Under the carriage of a robot track, a pinion runs on a rack. It needs a guard that keeps spatter and fingers out and the oil in. 60 a year.

Datum: the pinion's axis and the carriage's underside; "forward" is toward the rack.

- Teeth: 82.4 across the tips, from 27 to 53 below the underside. The shaft's screw head ends at 69 below.
- The pinion can be drawn back 8 from the rack.
- M6 threads in the carriage: 67 to the left and right, both 5 behind the axis, and one 72 behind it.
- The rack's top is 26 below the underside. The bar beneath it begins 30.2 forward of the axis, and nothing may touch either.
- A 4 mm oil tube must reach the teeth from the rear.
- Room: 100 below the underside.

A cup with one side missing keeps spatter and fingers out, and a lip on its floor keeps the oil in. Its centre lies 5 behind the pinion's axis, in line with the side screws. With a bore of 112 there are 19.8 mm behind the teeth, and still 11.8 when the pinion is drawn back.

The cup is 75 deep with a 3 mm floor, so the screw head clears the floor by 3. The front is cut away from 27.2 forward of the axis, 3 short of the bar, and up to 22 below the carriage, 4 above the rack.

Without a lip, that cut leaves the floor with an open front edge, and oil runs off it beside the bar. So a lip stands along that edge, 3 thick and 10 high, on the pinion's side of the cut. Its top lies 62 below the underside, 9 under the teeth, and the 3 to the bar remain. The teeth reach 14 past the cut, and a drop that falls from them there, into that gap or onto the bar, is still lost. Up to the lip's top the floor holds about 80 ml while the carriage stands. When it brakes hard, at a third of gravity, the oil heaps up at one end of the lip and only about 14 ml stay in, so service must draw it off before there is more.

A 150 flange, 5 thick, takes the three screws. A 5 mm hole through the rear wall, 34 below the underside, brings the oil tube to the height of the teeth.

The guard carries no load, and 60 a year won't pay for a mould. Printed in PA12 it needs no tool, and the material stands oil.

The model, in CadQuery:

```python
"""Pinion guard."""

import math
import cadquery as cq

CLEAR = {3: 3.4, 4: 4.5, 5: 5.5, 6: 6.6, 8: 9, 10: 11, 12: 13.5, 16: 17.5}
BED_Z = 90
BEAM = 150
SEAT = (2000, 120, 30)
SEAT_MIDDLE = 232
SEAT_Z = BED_Z + BEAM + SEAT[2]
RUNNER_HEIGHT = 55
TOOTH_PITCH = 10
PINION_TEETH = 24
RACK = (1000, 29)
RACK_LINE = 180
CARRIAGE = 24
CARRIAGE_Z = SEAT_Z + RUNNER_HEIGHT + CARRIAGE
PINION_RADIUS = PINION_TEETH * TOOTH_PITCH / math.tau


def block(xs, ys, zs):
    return cq.Workplane("XY").box(
        xs[1] - xs[0], ys[1] - ys[0], zs[1] - zs[0], centered=False
    ).translate((xs[0], ys[0], zs[0]))


DRIVE_Y = RACK_LINE - PINION_RADIUS
PINION_GUARD, GUARD_FLANGE, GUARD_Y = (112, 75, 3), (150, 5), DRIVE_Y - 5  # bore, depth and wall
OIL_LIP = 10  # height over the floor, along its open edge


def make_pinion_guard():
    """A cup under the carriage, open only where the rack passes.

    The origin is on the cup's axis, 5 behind the pinion's, at the carriage's underside; y points forward.
    """
    (bore, depth, wall), (flange, thick) = PINION_GUARD, GUARD_FLANGE
    front = SEAT_MIDDLE - SEAT[1] / 2 - 3 - GUARD_Y
    inner, outer = bore / 2, bore / 2 + wall

    cup = (
        cq.Workplane("XZ")
        .moveTo(inner, 0)
        .lineTo(flange / 2, 0)
        .lineTo(flange / 2, -thick)
        .lineTo(outer, -thick)
        .lineTo(outer, 6 - depth)
        .tangentArcPoint((outer - 6, -depth), relative=False)
        .lineTo(0, -depth)
        .lineTo(0, wall - depth)
        .lineTo(inner - 3, wall - depth)
        .tangentArcPoint((inner, wall - depth + 3), relative=False)
        .close()
        .revolve(360, (0, 0), (0, 1))
    )

    # the lip, which the front cut trims to its thickness
    lip = block((-bore, bore), (front - wall, bore), (wall - depth - 1, wall - depth + OIL_LIP))
    lip = lip.intersect(cq.Workplane("XY").circle((bore + 1) / 2).extrude(depth, both=True))  # its ends run into the wall

    rack_opening = block(
        (-flange, flange),
        (front, flange),
        (-depth, SEAT_Z + RACK[1] + 4 - CARRIAGE_Z + CARRIAGE),
    )
    screw_holes = (
        cq.Workplane("XY")
        .polarArray((flange - 16) / 2, 180, 180, 3)
        .circle(CLEAR[6] / 2)
        .extrude(-thick)
    )
    oil_inlet = (
        cq.Workplane("YZ", origin=(inner + 6, 0, -34))
        .circle(5 / 2)
        .extrude(-3 * wall)
        .rotate((0, 0, 0), (0, 0, 1), -110)
    )
    return cup.union(lip).cut(rack_opening).cut(screw_holes).cut(oil_inlet)


result = make_pinion_guard()
```
